Eight a year are needed of the turning half of a driven leg joint, which houses the motor and gears and carries the next link. From the joint's axis and middle plane, positive outboard, it holds a stator of 60 mm bore and 81 mm outside from -2 to 10 mm with windings 1.7 mm beyond, inside a rotor 87 mm across; a 54 mm ring gear with three 3 mm keys, ending at 7.5 mm; a 40 x 52 x 7 mm bearing from 8.5 to 15.5 mm; and a lid with an 88 mm pilot from the inboard side. Two M3 screws hold the lid 45 mm below the axis, 16 mm to either side, and two countersunk M2.5 screws go in through the upper rim, 45 degrees either side of the top and at -8.6 mm. At the hip, a 3.6 mm lead for the next joint runs from the lid into the link. The part turns between cheeks 32 mm apart, and the link's tongue, 45 mm wide, 9.9 mm thick and 34.5 mm long, is held by four M6 screws on an 18 mm square centred 65 mm below the axis; the bearing takes 2.5 kN, the lid's pilot 3.5 kN, and the link 36 N m in its plane and 72 N m sideways.

Motor, gears and bearing all need one common axis, so the body is their housing and is milled from one block of 7075-T6. It runs from -12 to 15.5 mm, which leaves 0.5 mm to the outer cheek and 4 mm for the lid's face on the other side. A bore of 87.8 mm clears the spinning rotor by 0.4 mm all round, and a 92 mm outside leaves a 2.1 mm wall.

A boss inside carries the stator on its outside and the ring gear, with its key grooves, in its bore. The motor's reaction and the gear's torque thus both go straight into this piece. The bearing seat follows in the same line from the outboard face.

Below, two 7 mm tabs hold the link's tongue in a 10 mm gap that is 35.5 mm deep, so the link stops on the tabs' ends. The near tab is counterbored and the far one tapped, which saves nuts. A pocket beside the stator leads the motor's wires round to the lid. A narrower one, 6.4 mm wide and open on the inboard side, lets the next joint's lead pass from the lid into the link.

The model, in build123d:

```python
"""Rotating body. Carries stator and ring gear inside and the next link between its tabs. +Z is outboard."""

import math
from build123d import *

PITCH = {2.5: 0.45, 3: 0.5, 4: 0.7, 5: 0.8, 6: 1}
CLEAR = {2.5: 2.9, 3: 3.4, 4: 4.5, 5: 5.5, 6: 6.6}
SPOT = {3: (6.2, 2), 4: (8.2, 2.5), 5: (10, 3), 6: (11, 4)}  # counterbores for ISO 7380 heads
LEAD_IN = 0.5
GRIP = 0.01
LINK_W = 45
LINK_T = 24
TONGUE_T = 10
GRID = 18
TAB_END = 83
BLEND = 4.2
LID_THREAD = 6.5
DRUM_D, DRUM_BORE, DRUM_HALF, DRUM_FACE_D, NECK = 92, 87.8, 15.5, 86, 47.5
FLOOR, LEDGE, LEDGE_D = 13, 10, 81
LID_D = 88
LID_SEAT = -6
LID_EAR = (16, -45)
RIM_SCREWS, RIM_SCREW_Z, RIM_SINK = (45, 135), -8.6, 5.9  # they hold the lid's far side
WIRE_POCKET, LEAD_POCKET = (16, 48), (6.4, 52)
STATOR_BORE = 60
STACK = 12
GEAR_Z = (0.5, 7.5)
GEAR_D = 54
GEAR_KEY = 3
MAIN_BEARING = (40, 52, 7)
BEARING_SEAT = MAIN_BEARING[1] - GRIP
SHOULDER_D = 49
UP = (0, 0, 1)
DOWN = (0, 0, -1)
ON_BASE = (Align.CENTER, Align.CENTER, Align.MIN)


def polar(r, angle):
    return r * math.cos(math.radians(angle)), r * math.sin(math.radians(angle))


def circle_of(pcd, count, start=0):
    return [polar(pcd / 2, start + 360 * k / count) for k in range(count)]


def square_of(y, grid=GRID):
    return [(i * grid / 2, y + j * grid / 2) for i in (-1, 1) for j in (-1, 1)]


def at(points, z):
    return [(x, y, z) for x, y in points]


def span(x0, x1, y0, y1, r=0, mode=Mode.ADD):
    with Locations(((x0 + x1) / 2, (y0 + y1) / 2)):
        if r:
            RectangleRounded(abs(x1 - x0), abs(y1 - y0), r, mode=mode)
        else:
            Rectangle(abs(x1 - x0), abs(y1 - y0), mode=mode)


def blend(sketch, r=BLEND):
    """Rounds the outline's inside corners."""
    face = sketch.face()
    fillet([v for v in face.vertices() if sum(face.is_inside(v.center() + Vector(polar(0.1, a))) for a in range(5, 360, 10)) > 19], r)


def disc(d, z0, z1, points=((0, 0),), mode=Mode.ADD):
    with Locations(*at(points, min(z0, z1))):
        Cylinder(d / 2, abs(z1 - z0), align=ON_BASE, mode=mode)


def hole(points, way, d, depth):
    with Locations(*[Plane(p, z_dir=way) for p in points]):
        Cylinder(d / 2, depth, align=ON_BASE, mode=Mode.SUBTRACT)


def countersink(points, way, d, top):
    with Locations(*[Plane(p, z_dir=way) for p in points]):
        Cone(top / 2, d / 2, (top - d) / 2, align=ON_BASE, mode=Mode.SUBTRACT)


def counterbore(points, way, d, depth):
    hole(points, way, CLEAR[d], depth)
    hole(points, way, *SPOT[d])


def blind_thread(points, way, d, depth):
    hole(points, way, d, depth)
    hole(points, way, round(d - PITCH[d], 2), depth + 2 * PITCH[d])


def seat(z, way, d, depth):
    """A bore on the axis, with its lead-in."""
    hole([(0, 0, z)], way, d, depth)
    countersink([(0, 0, z)], way, d, d + 2 * LEAD_IN)


TAB_HOLES = square_of(-TAB_END + GRID)


def lap_holes(points):
    """Counterbored in the near tab, tapped in the far one."""
    counterbore(at(points, LINK_T / 2), DOWN, 6, LINK_T / 2)
    hole(at(points, 0), DOWN, 6, LINK_T / 2)


EAR_HOLES = [(s * LID_EAR[0], LID_EAR[1]) for s in (-1, 1)]
GEAR_KEYS = circle_of(GEAR_D, 3, 90)
GEAR_SEAT = GEAR_Z[1] + STACK - LEDGE


def rim_holes(d):
    """Where each rim screw crosses the diameter d, and its way in."""
    return [([(*polar(d / 2, a), RIM_SCREW_Z)], (*polar(-1, a), 0)) for a in RIM_SCREWS]


with BuildPart() as body:
    with BuildSketch() as plan:
        Circle(DRUM_D / 2)
        span(-LINK_W / 2, LINK_W / 2, -TAB_END, 0)
        blend(plan)
    extrude(amount=LINK_T / 2, both=True)
    with BuildSketch(Plane.XY.offset(LINK_T / 2)) as face:
        Circle(DRUM_FACE_D / 2)
        span(-WIRE_POCKET[0] / 2 - 2, WIRE_POCKET[0] / 2 + 2, -WIRE_POCKET[1] - 2, 0, 4)
        blend(face)
    extrude(amount=DRUM_HALF - LINK_T / 2)
    with BuildSketch():
        span(-LINK_W, LINK_W, -TAB_END - 1, -NECK)
    extrude(amount=TONGUE_T / 2, both=True, mode=Mode.SUBTRACT)
    seat(-LINK_T / 2, UP, LID_D, LINK_T / 2 + LID_SEAT)
    disc(DRUM_BORE, LID_SEAT, LEDGE, mode=Mode.SUBTRACT)
    disc(LEDGE_D, LEDGE, FLOOR, mode=Mode.SUBTRACT)
    for (w, reach), top in ((WIRE_POCKET, FLOOR), (LEAD_POCKET, 1 - TONGUE_T / 2)):
        with BuildSketch(Plane.XY.offset(top)):
            span(-w / 2, w / 2, -reach, -LEDGE_D / 2 + 6, 3)
        extrude(amount=-2 * DRUM_HALF, mode=Mode.SUBTRACT)
    disc(STATOR_BORE + 2, LEDGE, FLOOR)
    disc(STATOR_BORE - 0.05, LEDGE - STACK, LEDGE)
    hole([(0, 0, LEDGE - STACK)], UP, SHOULDER_D, LINK_T)
    hole([(0, 0, LEDGE - STACK)], UP, GEAR_D, GEAR_SEAT)
    hole(at(GEAR_KEYS, LEDGE - STACK), UP, GEAR_KEY + 0.2, GEAR_SEAT)
    seat(DRUM_HALF, DOWN, BEARING_SEAT, MAIN_BEARING[2])
    blind_thread(at(EAR_HOLES, -LINK_T / 2), UP, 3, LID_THREAD)
    for points, inward in rim_holes(DRUM_D):
        hole(points, inward, CLEAR[2.5], DRUM_D - LID_D)
        countersink(points, inward, CLEAR[2.5], RIM_SINK)
    lap_holes(TAB_HOLES)

result = body.part
```
